On a gait trainer, straps 38 and 50 mm wide go round thigh and calf, pass through a slot and double back on their own pile face, and this part is sewn to each strap's free end to hold it there. At peak joint torque the limb pulls on the thigh strap with about 500 N, shared by two strands and halved again by the slot, which leaves 125 N in the free end. Staff open and close it with every patient, and 180 are needed a year.

The free end must hold 125 N in shear and still peel open by hand, which is what hook tape does.

A patch 70 mm long and 36 mm wide has 25 cm², so the worst pull loads it with 5 N/cm². The width leaves 1 mm of webbing at each edge of the narrower strap, so no hooks stand out to scratch skin or catch clothing. The same patch serves the 50 mm strap, where the load is highest, and one size covers all six places.

It is cut from 1.5 mm hook tape by laser. The corners are rounded by 1 mm, so they are less likely to lift when the strap is pulled open.

The model, in build123d:

```python
"""Strap hook."""

from build123d import *

WEB_T = 1.5
STRAP_W = 38


def outline(*corners):
    """A sketch through corners (u, v) or (u, v, fillet radius)."""
    points = [c[:2] for c in corners]
    if sum(a[0] * b[1] - a[1] * b[0] for a, b in zip(points, points[1:] + points[:1])) < 0:
        points.reverse()
    with BuildSketch() as sketch:
        Polygon(*points, align=None)
        for corner in corners:
            if len(corner) > 2 and corner[2] > 0:
                fillet(sketch.vertices().sort_by_distance((*corner[:2], 0))[0], corner[2])
    return sketch.sketch


def window(u, v, r):
    return outline((u[0], v[0], r), (u[1], v[0], r), (u[1], v[1], r), (u[0], v[1], r))


def pad(sketch, start, end, plane=Plane.XY, mode=Mode.ADD):
    """Extrudes a sketch between two heights over a plane."""
    extrude(plane.offset(start) * sketch, amount=end - start, dir=plane.z_dir, mode=mode)


length = 70
width = STRAP_W - 2

with BuildPart() as part:
    pad(window((-length / 2, length / 2), (-width / 2, width / 2), 1), 0, WEB_T)

result = part.part
```
